- Purpose: clamps a welded-on knife-edge insert to a CF40 mate, with bolt holes that can be turned to any angle. It stays in air.
- Measure from the ring's face and axis.
- Insert: 48.1 mm across, 6.95 mm from knife tip to back; the tip must lie 0.65 mm below the face. Its back is flat from 38.9 to 47.1 mm diameter, with a taper outside that, 1.6 mm long.
- Tube behind the insert: 38.1 mm, centred on it within 0.15 mm. The ring slides along it and must find the insert again.
- Gasket: 48.15 mm across, 1.0 mm deep in the ring, centred by a standard 48.3 mm wall.
- Mate: flat face, six M6 or 1/4-28 bolts on a 58.7 mm circle, 50 kN together.
- Helium from outside must reach the closed gasket.
- Limits: 70 mm diameter, 13 mm thickness.
- Bakes at 450 °C; low cost matters. Quantity: 3,000 a year.

Since this ring is neither welded nor in vacuum, 304 bar is enough, and cheaper than a low-carbon nitrogen grade. It is turned to 69.5 × 12.7 mm, then drilled 6.7 mm in six places.

One 48.3 mm counterbore centres the gasket and turns on the insert with 0.2 mm of play. Its shoulder lies at 6.95 + 0.65 = 7.6 mm, which places the knife tip. Face, wall and shoulder are cut in one chucking to hold that depth.

The rear opening is 39 mm. Even with both fits off centre it clears the tube, so the ring turns on the insert alone. A 0.2 mm chamfer at the recess mouth helps it back on. The shoulder's 0.2 mm corner radius sits within the insert's taper.

Behind the shoulder 5.1 mm remains, sheared at 50,000 / (π × 48.3 × 5.1) = 65 MPa. Dishing adds bending, so a bolted bake test must confirm it.

Two face grooves, 1.3 mm deep, carry helium under the gasket.

CAD program (CadQuery, mm):

```python
"""Bolt ring."""

import cadquery as cq

FLANGE_D = 69.5
FLANGE_T = 12.7
BOLT_CIRCLE = 58.7
BOLT_COUNT = 6
BOLT_HOLE_D = 6.7  # clears M6 and 1/4-28
HOLE_CHAMFER = 0.25
RIM_CHAMFER = 0.6
RIM_GROOVE_W = 0.8
RIM_GROOVE_DEPTH = 0.2
LEAK_GROOVE_W = 1
LEAK_GROOVE_DEPTH = 1.3  # passes under the gasket, which lies 1 deep
RECESS_D = 48.3
RECESS_CHAMFER = 0.2
ROOT_R = 0.3  # the leak grooves start this far inside the recess wall, so they open into the recess
SHOULDER_DEPTH = 7.6
RING_OPENING_D = 39
OPENING_CHAMFER = 0.5
EDGE_BREAK = 0.3
CORNER_R = 0.2
FIRST_HOLE = 180 / BOLT_COUNT  # the leak grooves lie midway between holes


def bolt_disc():
    """The disc before it is bored: rim, bolt holes and leak grooves. The face lies at z = 0."""
    rim_groove = (
        cq.Workplane("XY", origin=(0, 0, -(FLANGE_T + RIM_GROOVE_W) / 2))
        .circle(FLANGE_D / 2 + RIM_GROOVE_DEPTH)
        .circle(FLANGE_D / 2 - RIM_GROOVE_DEPTH)
        .extrude(RIM_GROOVE_W)
    )
    leak_grooves = (
        cq.Workplane("XY")
        .rect(FLANGE_D, LEAK_GROOVE_W)
        .extrude(-LEAK_GROOVE_DEPTH)
        .cut(cq.Workplane("XY").circle(RECESS_D / 2 - ROOT_R).extrude(-LEAK_GROOVE_DEPTH))
    )
    return (
        cq.Workplane("XY")
        .circle(FLANGE_D / 2)
        .extrude(-FLANGE_T)
        .edges("%CIRCLE")
        .chamfer(RIM_CHAMFER)
        .cut(rim_groove)
        .copyWorkplane(cq.Workplane("XY"))
        .polarArray(BOLT_CIRCLE / 2, FIRST_HOLE, 360, BOLT_COUNT)
        .hole(BOLT_HOLE_D)
        .edges(cq.selectors.RadiusNthSelector(0))
        .chamfer(HOLE_CHAMFER)
        .cut(leak_grooves)
    )


# recess and opening, with their broken edges
bore = (
    cq.Workplane("XZ")
    .moveTo(0, 0)
    .lineTo(RECESS_D / 2 + RECESS_CHAMFER, 0)
    .lineTo(RECESS_D / 2, -RECESS_CHAMFER)
    .lineTo(RECESS_D / 2, -SHOULDER_DEPTH + CORNER_R)
    .tangentArcPoint((RECESS_D / 2 - CORNER_R, -SHOULDER_DEPTH), relative=False)
    .lineTo(RING_OPENING_D / 2 + EDGE_BREAK, -SHOULDER_DEPTH)
    .lineTo(RING_OPENING_D / 2, -SHOULDER_DEPTH - EDGE_BREAK)
    .lineTo(RING_OPENING_D / 2, -FLANGE_T + OPENING_CHAMFER)
    .lineTo(RING_OPENING_D / 2 + OPENING_CHAMFER, -FLANGE_T)
    .lineTo(0, -FLANGE_T)
    .close()
    .revolve(360, (0, 0, 0), (0, 1, 0))
)

result = bolt_disc().cut(bore)
```
